A turning sensor head must stop at ±190°, more than a fixed stop can allow. A loose part between head and housing makes up the difference. Heights count from the gear's upper face, angles from +x.
- It rides on the gear's nylon hub, 11 mm in diameter, under a fixed face at 4.9 mm.
- The gear has a lug 20° wide, radius 7 to 9, 1.4 mm high, centred at 270° in mid travel.
- The housing has two ribs from radius 7 outward, starting at 1.7 mm height, with faces at 50° and 130°.
- The motor drives against the stop at every power-up, with up to 25 mN m.
- No grease, and no chance to adjust it later. 50,000 a year.

The lug has to push this part until it meets a rib, so it needs a tab that overlaps both. The tab is 2.9 mm high: it meets the lug below 1.4 mm and the rib above 1.7.

Its width sets the travel. For a tab of w degrees the head turns 170 - w/2 to reach it and 40 - w/2 more to the rib, together 210 - w. A tab 20° wide gives exactly 190° each way.

The ring has an 11.3 mm bore and a 1 mm wall, which clears the ribs at radius 7. It is 4.6 mm high, so it keeps 0.3 mm of end play and cannot tilt much. The tab reaches to radius 9 and carries 25 / 8 = 3.1 N.

Acetal slides dry on nylon, and a plain two-part mould makes it. The gate sits on the tab's outer end, away from bore and contact faces.

The part in build123d (millimetres):

```python
"""Stop ring."""

import math
from build123d import *

THIN = 1.0
SPINDLE_SEAT = 8.6
BEARING_LOW = 75.5
GEAR_Z = 66.4
GEAR_W = 3.2
LUG_HALF = 10
LUG_OUT = 9
LUG_H = 1.4
GEAR_TOP, GEAR_HUB = GEAR_Z + GEAR_W + THIN, SPINDLE_SEAT + 2.4


def polar(r, degrees):
    return r * math.cos(math.radians(degrees)), r * math.sin(math.radians(degrees))


def sector(inner, outer, start, end):
    return [polar(inner, start), polar(outer, start), polar(outer, end), polar(inner, end)]


def outline(corners, z=0, inset=0):
    """A closed wire of lines and arcs through the corners (x, y, radius), drawn inward by inset."""
    points = [Vector(c[0], c[1], z) for c in corners]
    turn = math.copysign(1, sum(p.X * q.Y - q.X * p.Y for p, q in zip(points, points[1:] + points[:1])))
    bends = []
    for k, p in enumerate(points):
        a, b = (p - points[k - 1]).normalized(), (points[(k + 1) % len(points)] - p).normalized()
        angle = math.atan2(a.cross(b).Z, a.dot(b))
        p += Vector(-a.Y - b.Y, a.X + b.X) * (turn * inset / (1 + a.dot(b)))
        r = corners[k][2] if len(corners[k]) > 2 else 0
        run = max(r - inset * math.copysign(1, angle * turn), 0.2) * math.tan(abs(angle) / 2) if r else 0
        bends.append((p - a * run, a, p + b * run, run))
    edges = []
    for (start, way, stop, run), following in zip(bends, bends[1:] + bends[:1]):
        if run:
            edges.append(Edge.make_tangent_arc(start, way, stop))
        edges.append(Edge.make_line(stop, following[0]))
    return Wire(edges)


def prism(corners, z0, z1, inset=0):
    return Solid.extrude(Face(outline(corners, z0, inset)), (0, 0, z1 - z0))


with BuildPart() as ring:
    with BuildSketch():
        Circle(GEAR_HUB / 2 + 0.15 + THIN)
        Circle(GEAR_HUB / 2 + 0.15, mode=Mode.SUBTRACT)
    extrude(amount=BEARING_LOW - GEAR_TOP - 0.3, taper=0.5)
    add(prism(sector(GEAR_HUB / 2 + 0.6, LUG_OUT, 90 - LUG_HALF, 90 + LUG_HALF), 0, 2 * LUG_H + 0.1))

result = ring.part
```
